We need a dummy sprocket for the side of a toy rover's track. It doesn't turn or drive anything; it has to look like a toothed wheel and stay on when a child of three picks at it.

It sits on a flat plate, 1.1 mm thick, with a 4.9 mm hole on the sprocket's centre. Behind the plate, on the same centre, is an ABS socket with a 4.8 mm bore, more than 10 mm deep. The plate has openings round the hole out to 13.1 mm radius, which must be hidden; the plate's own edge lies at 17.3 mm radius. Nothing holds the plate on but this sprocket and a smaller one at its other end. The sprocket may stand up to 3 mm proud of the plate. Two per toy, so 200,000 a year.

Since nothing turns, one ABS moulding does the job, cemented into the ABS socket so that there is no screw or snap for a child to work loose.

The disc is 32 mm across: it covers the openings, which reach 26.2 mm, and stays inside the plate's edge. Its rim lies on the plate all round the openings and so holds it down. Twelve notches, 1.4 mm wide and 2.5 mm deep, make the teeth. It stands 1.8 mm proud, with a ring groove marking a hub. Behind the face a ring is cored to leave 1.1 mm, which saves a sixth of the plastic. The hub stays 1.8 mm thick, and the peg's wall meets it with 1.3 mm, more than the usual 60%, so a faint sink mark may show there.

The peg is 4.6 mm across and 4.2 mm long. It passes the plate and leaves 3.1 mm in the socket for cement, with 0.2 mm of play on the diameter. It is hollow, so it cools as quickly as the disc. The mould parts at the front face and is gated on the rim, between two notches.

The part in build123d (millimetres):

```python
"""Front sprocket."""

import math
from build123d import *

UNIT_WALL = 1.1
DRAFT = 1.0
SPROCKET_T, SPROCKET_PEG_D, SPROCKET_PEG_L = 1.8, 4.6, 4.2
FRONT_SPROCKET_R = 16
SPROCKET_NOTCHES = 12


def tan(degrees):
    return math.tan(math.radians(degrees))


PLANES = {"X": Plane.YZ, "Y": Plane.XZ, "Z": Plane.XY}


def outline(corners):
    """A polygon; a third number rounds that corner."""
    with BuildSketch() as sketch:
        Polygon(*[c[:2] for c in corners], align=None)
        for c in corners:
            if len(c) > 2 and c[2] > 0:
                fillet(sketch.vertices().sort_by_distance((c[0], c[1], 0))[0], c[2])
    return sketch.face()


def placed(solid, axis, start, end):
    way = -1 if axis == "Y" else 1
    return PLANES[axis].offset(start * way).location * (solid if (end - start) * way > 0 else solid.mirror(Plane.XY))


def prism(face, axis, start, end, draft=0):
    """The sketch drawn along an axis from start to end, narrowing by the draft."""
    face, way = face if face.normal_at().Z > 0 else -face, (0, 0, abs(end - start))
    return placed(Solid.extrude_taper(face, way, draft) if draft else Solid.extrude(face, way), axis, start, end)


def peg(axis, at, start, end, d, draft=0):
    length = abs(end - start)
    solid = Solid.make_cone(d / 2, d / 2 - length * tan(draft), length) if draft else Solid.make_cylinder(d / 2, length)
    return placed(Pos(*at) * solid, axis, start, end)


def turned(profile, axis="Z", at=(0, 0)):
    """A profile of (radius, level) corners, revolved about an axis."""
    solid = Solid.revolve(Plane.XZ * outline(profile), 360, Axis.Z)
    return placed(Pos(*at) * solid, axis, 0, 1)


def pad(face, axis, start, end, draft=0):
    add(prism(face, axis, start, end, draft))


def holes(axis, places, start, end, d, draft=0):
    add([peg(axis, at, start, end, d, draft) for at in places], mode=Mode.SUBTRACT)


def cut(solids):
    add(solids, mode=Mode.SUBTRACT)


def notched_disc(at, radius):
    with BuildSketch() as disc:
        with Locations(at):
            Circle(radius)
            with PolarLocations(radius, SPROCKET_NOTCHES, 15):
                SlotOverall(5, 1.4, mode=Mode.SUBTRACT)
    return disc.face()


radius = FRONT_SPROCKET_R
hub_d = 12

tip = -SPROCKET_PEG_L
with BuildPart() as wheel:
    pad(notched_disc((0, 0), radius), "Z", 0, SPROCKET_T)
    cut(turned([(hub_d / 2 - 0.2, SPROCKET_T - 0.5), (hub_d / 2 + 0.2, SPROCKET_T - 0.5), (hub_d / 2 + 0.4, SPROCKET_T), (hub_d / 2 - 0.4, SPROCKET_T)]))
    cut(turned([(hub_d / 2 + 1.2, 0), (radius - 3.4, 0), (radius - 3.6, SPROCKET_T - UNIT_WALL), (hub_d / 2 + 1.4, SPROCKET_T - UNIT_WALL)]))  # cored from behind
    # A hollow peg passes the plate and is cemented into the track
    add(turned([(0, 0), (SPROCKET_PEG_D / 2 + 0.05, 0), (SPROCKET_PEG_D / 2, -UNIT_WALL), (SPROCKET_PEG_D / 2, tip + 0.4), (SPROCKET_PEG_D / 2 - 0.3, tip), (0, tip)]))
    holes("Z", [(0, 0)], tip, 0, SPROCKET_PEG_D - 2.4, DRAFT)

result = wheel.part
```
